This arm rocks between a delivery robot's driven wheel at its tail and a castor at its nose. Datum: wheel axle's centre, and the arm's inboard face; x forward, mm.
- The axle is 15 round with flats 12 apart, facing fore and aft. It must not turn under 15 N·m. A cap with two M6 holes, 28 apart vertically and 14 from the inboard face, closes over it from behind.
- Pivot pin: 16.06 across, pressed in from inboard at x 108; its seat is 13.5 long.
- A 4.5 square torsion bar passes through the pin and is keyed at the arm's outboard side, without play.
- The castor's plate lies 17.5 above the axle, on M6 screws at x 125 and 145, 14 from the inboard face.
- Buffers stop it at 6.5° each way: one 15 across at x 52, face 28.5 above the axle; one 20 across at x 10, face 33.5 below.
- Worst load: 570 N at the wheel.
- One piece serves both sides of the robot; 4,000 a year.

Five interfaces must sit true to each other, among them a press fit and a clamped axle, so I mill the arm from 7075-T6, 28 mm thick, in two set-ups on a five-axis mill.

The tail is 42 mm high, which brings it onto both buffers at 6.5°. An open slot 15.2 mm wide takes the axle. Its floor bears on the flat, and the arm ends 0.5 mm short of the rear flat, so the cap squeezes the axle and not the arm. If one flat took all 15 N·m, that would add 6 × 15,000 / (28 × 9²) = 40 MPa at its edge to the pressure of the cap's squeeze.

At the pivot the arm is 35 mm high. 570 N × 108 mm over about 4,700 mm³, less the holes for pin, bar and set screw, gives 13 MPa, so the interfaces set the size, not strength.

The bar's square hole is broached 0.15 mm oversize, and an M4 set screw takes up the play. The nose has threads above and below: turned over, the same arm fits the other side.

The model, in CadQuery:

```python
"""Swing arm, lying on its inboard face: z points out of the robot; y points up on the right side and down on the left."""

import cadquery as cq

SEAM = 0.5
PITCH = {3: 0.5, 4: 0.7, 5: 0.8, 6: 1, 8: 1.25}
WHEEL_D = 165
AXLE_D = 15
AXLE_FLATS = 12
AXLE_Z = WHEEL_D / 2
PIVOT_X = 108
ARM_T = 28
ARM_H = 42
CAP_PITCH = 28
ARM_NOSE = PIVOT_X + 45
ROCKER_SCREW_X = (PIVOT_X + 17, PIVOT_X + 37)
PIN_D = 16
PIN_SEAT = 14
BAR = 4.5
BAR_PLAY = 0.15
BUFFER_X = PIVOT_X - 56
CASTOR_H = 100  # total height, floor to plate top


def both_sides(points):
    """A half outline at +y, closed by its mirror image."""
    return [*points, *((x, -y) for x, y in points[::-1])]


def upright(x_min, x_max):
    """Selects the edges centred between these two x positions."""
    return cq.selectors.BoxSelector((x_min, -ARM_H, -1), (x_max, ARM_H, ARM_T + 1))


def tapped(at, along, d, deep):
    """A blind tapped hole, drilled three pitches deeper."""
    plane, core = cq.Plane(at, normal=along), d - PITCH[d]
    thread = cq.Workplane(plane).circle(d / 2).extrude(deep)
    return thread.union(cq.Workplane(plane).circle(core / 2).extrude(deep + 3 * PITCH[d]))


ARM_END, NOSE_HALF = SEAM - AXLE_FLATS / 2, CASTOR_H - AXLE_Z
ARM_TAPS = [((ARM_END, s * CAP_PITCH / 2, ARM_T / 2), (1, 0, 0), 6, 17) for s in (1, -1)]
ARM_TAPS += [((x, s * NOSE_HALF, ARM_T / 2), (0, -s, 0), 6, 12) for s in (1, -1) for x in ROCKER_SCREW_X]  # one pair serves on the left, the other on the right
ARM_GRUB_Z = (PIN_SEAT + ARM_T) / 2
AXLE_SLOT = AXLE_D / 2 + 0.1
ARM = both_sides([(ARM_NOSE, NOSE_HALF), (PIVOT_X - 10, NOSE_HALF), (BUFFER_X + 14, ARM_H / 2), (ARM_END, ARM_H / 2), (ARM_END, AXLE_SLOT),
                  (AXLE_FLATS / 2, AXLE_SLOT)])

part = (
    cq.Workplane("XY")
    .polyline(ARM)
    .close()
    .extrude(ARM_T)
    .edges("|Z").edges(">X").fillet(2)
    .edges("|Z").edges(upright(BUFFER_X + 13, PIVOT_X - 9)).fillet(30)
    .edges("|Z").edges("<X").fillet(1)
    .edges("|Z").edges(upright(AXLE_FLATS / 2 - 1, AXLE_FLATS / 2 + 1)).fillet(3.05)  # the slot's floor is wider than the axle's 9 mm flat
)

# pivot pin seat with its lead-in, and the square hole for the bar
pivot = cq.Workplane("XY", origin=(PIVOT_X, 0, 0))
part = (
    part.cut(pivot.circle(PIN_D / 2).extrude(PIN_SEAT))
    .edges(cq.selectors.BoxSelector((PIVOT_X - 1, -1, -1), (PIVOT_X + 1, 1, 1)))
    .chamfer(0.5)
    .cut(pivot.rect(BAR + BAR_PLAY, BAR + BAR_PLAY).extrude(ARM_T))
)

for hole in ARM_TAPS:
    part = part.cut(tapped(*hole))

grub = cq.Workplane("XZ", origin=(PIVOT_X, 0, ARM_GRUB_Z)).circle(4 / 2).extrude(NOSE_HALF)

result = part.cut(grub)
```
